- Long plate running nose to tail on a quadcopter frame; one lies above and one below the central body. It carries the camera's posts, two board bays and the antennas.
- Datum: frame centre, +y to the tail. The body under it ends at y = ±65.5 near the centreline.
- M3 fixings: (±20, ±60) into the body; (±18.5, −142.5) and (±12, 177) into posts.
- The 19 mm wide camera sits between the nose posts, just behind them, and must tilt past the plate.
- Boards: 30.5 mm square M3 at the centre. Ahead of the body, 20, 25.5 and 40 mm M2 and 30.5 mm M3; behind it, the same without the 40.
- The battery, pressing with up to 200 N, sits over the body on a rubber pad that stands above the screw heads, and is strapped down.
- Room: the body's strap slots, which must stay open, start 35 mm from the centreline and run from y = −15.5 to 15.5; bolt washers start 50 mm from the centreline at y = ±54.
- Must insulate, cost little and weigh little. 1,000 a year.

I rout this from 2 mm phenolic laminate: cheap, light and insulating, with every hole drilled in the same set-up. It runs from y = −147 to 183, just past the end posts, and is 66 mm wide over the body, 46 mm at the front bay and 42 mm at the tail.

The nose is a fork with a 21 mm gap, so a 19 mm camera swings through with 1 mm each side. The front bay is centred at y = −91 and the rear at y = 118, each with its hole patterns nested round one centre. The wings behind the body have 30 × 5 mm strap slots.

Thin phenolic is weak where nothing supports it. The battery therefore has to bear on the part over the body, and the overhangs take only cameras, boards and antennas.

The model, in build123d:

```python
"""Spine plate."""

from build123d import *

THIN_T = 2  # thickness of the plate
M2_CLEAR = 2.2
M3_CLEAR = 3.2
STACK = 30.5  # flight stack, 30.5 x 30.5 M3
POST_X, POST_Y = 20, 60  # fixings into the body
NOSE_X, NOSE_Y = 18.5, -142.5  # nose standoffs
TAIL_X, TAIL_Y = 12, 177  # tail standoffs
SPINE_HALF = [
    (7, -115, 3), (10.5, -119, 3), (10.5, -136, 5), (14.5, -147, 4), (23, -147, 4), (23, -81, 4), (27, -76, 4),
    (27, -56, 2), (33, -51, 3), (33, 43, 3), (26, 49, 2), (26, 54, 2), (33, 60, 3), (33, 97, 4), (21, 103, 6),
    (21, 176, 4), (15, 183, 4),
]
SPINE_SLOTS = ((0, -90.5, 21, 4), (0, 84, 30, 6), (0, 153.5, 37, 5), (-27.5, 79, 30, 5), (27.5, 79, 30, 5))  # x, y, length, width
FRONT_BAY_Y, REAR_BAY_Y = -91, 118
BAY_M2 = (20, 25.5)  # 20 x 20 and 25.5 x 25.5 M2 boards; both bays also take 30.5 x 30.5 M3
FRONT_BAY_M2 = 40  # 40 x 40 M2 boards


def rounded_outline(corners):
    """A face through (x, y, radius) corners; radius 0 leaves a corner sharp."""
    with BuildSketch(mode=Mode.PRIVATE) as outline:
        Polygon(*[corner[:2] for corner in corners], align=None)
        for x, y, radius in corners:
            if radius:
                fillet(outline.vertices().sort_by_distance((x, y, 0))[0], radius)
    face = outline.face()
    return face if face.normal_at().Z > 0 else -face


POSTS = [(x, y) for y in (-POST_Y, POST_Y) for x in (-POST_X, POST_X)]
NOSE_POSTS = [(-NOSE_X, NOSE_Y), (NOSE_X, NOSE_Y)]
TAIL_POSTS = [(-TAIL_X, TAIL_Y), (TAIL_X, TAIL_Y)]
END_POSTS = NOSE_POSTS + TAIL_POSTS

with BuildPart() as plate:
    with BuildSketch():
        add(rounded_outline(SPINE_HALF + [(-x, y, r) for x, y, r in reversed(SPINE_HALF)]))
        for x, y, length, width in SPINE_SLOTS:
            with Locations((x, y)):
                SlotOverall(length, width, rotation=90, mode=Mode.SUBTRACT)
    extrude(amount=THIN_T)
    with Locations((0, FRONT_BAY_Y), (0, 0), (0, REAR_BAY_Y)), GridLocations(STACK, STACK, 2, 2):
        Hole(M3_CLEAR / 2)
    for pitch in BAY_M2:
        with Locations((0, FRONT_BAY_Y), (0, REAR_BAY_Y)), GridLocations(pitch, pitch, 2, 2):
            Hole(M2_CLEAR / 2)
    with Locations((0, FRONT_BAY_Y)), GridLocations(FRONT_BAY_M2, FRONT_BAY_M2, 2, 2):
        Hole(M2_CLEAR / 2)
    with Locations(*POSTS, *END_POSTS):
        Hole(M3_CLEAR / 2)

result = plate.part
```
